Inside each hollow end of a small foosball frame, at both sides, a hidden piece ties the thin outer strips together and gives the side panel's screws something to hold. Take heights from the table and depths from the back of the goal wall. The strips leave a space from 5 to 84 mm high; it is 36 mm deep up to 58.8 mm, then narrows in a straight slope to 24.8 mm deep at the top. The last 2 mm of the 36 are a rebate in the back strip, which reaches 22 mm in from the side panel. Front, top, slope and back are to be glued. Along the game's width there are 24 mm before the goal's trough begins. Two 5 mm furniture screws enter from the side panel, 17 mm deep and at 20 and 71 mm height, and reach 18 mm in. A 90 N pull on a handle loads the upper one with about 86 N. We need 200,000 a year.

Nobody sees this piece, so it is bare MDF, routed to the outline that the strips leave and drilled in the same set-up. The outline touches all four strips, which gives each one a glue face and holds the corners at their angles.

It is 22 mm thick: the screws reach 18 mm in, which leaves 4 mm beyond their tips, and 2 mm stay free towards the trough. The board lies flat against the side panel, so the screws enter its face and not its edge, where MDF splits easily.

The pilots are 3.5 mm, 0.7 of the screw's diameter, and go right through. With about 16 mm of full thread the 86 N pull shears the board by 86 / (π × 5 × 16) = 0.34 MPa, which is very little for MDF.

The model, in CadQuery:

```python
"""End block, lying on its face: x is the depth from the back of the goal wall, y the height above the table, z the thickness."""

from math import cos, radians, tan
import cadquery as cq

SCREW_X, SCREW_ZS = 228, (20, 71)
SCREW_PILOT = 3.5
GOAL_X, END_TOP, TOP_W, SLOPE = 205, 96, 32, 24
END_X, END_BOTTOM, WALL_T, TOP_T, BLOCK_T, WALL_REBATE = 251, 5, 6, 12, 22, 2
LEAN = tan(radians(SLOPE))
TOP_Z = END_TOP - TOP_T
CHAMBER = END_X - GOAL_X - 2 * WALL_T
BLOCK_W, BLOCK_TOP_W = CHAMBER + WALL_REBATE, TOP_W + TOP_T * LEAN - WALL_T - WALL_T / cos(radians(SLOPE))
BLOCK_OUTLINE = [(0, END_BOTTOM), (BLOCK_W, END_BOTTOM), (BLOCK_W, TOP_Z - (BLOCK_W - BLOCK_TOP_W) / LEAN), (BLOCK_TOP_W, TOP_Z), (0, TOP_Z)]
BLOCK_HOLES = [(SCREW_X - GOAL_X - WALL_T, z) for z in SCREW_ZS]

# Takes two frame screws and carries the strips
block = (
    cq.Workplane("XY")
    .polyline(BLOCK_OUTLINE)
    .close()
    .extrude(BLOCK_T)
    .faces(">Z")
    .workplane(origin=(0, 0, BLOCK_T))
    .pushPoints(BLOCK_HOLES)
    .hole(SCREW_PILOT)
)

result = block
```
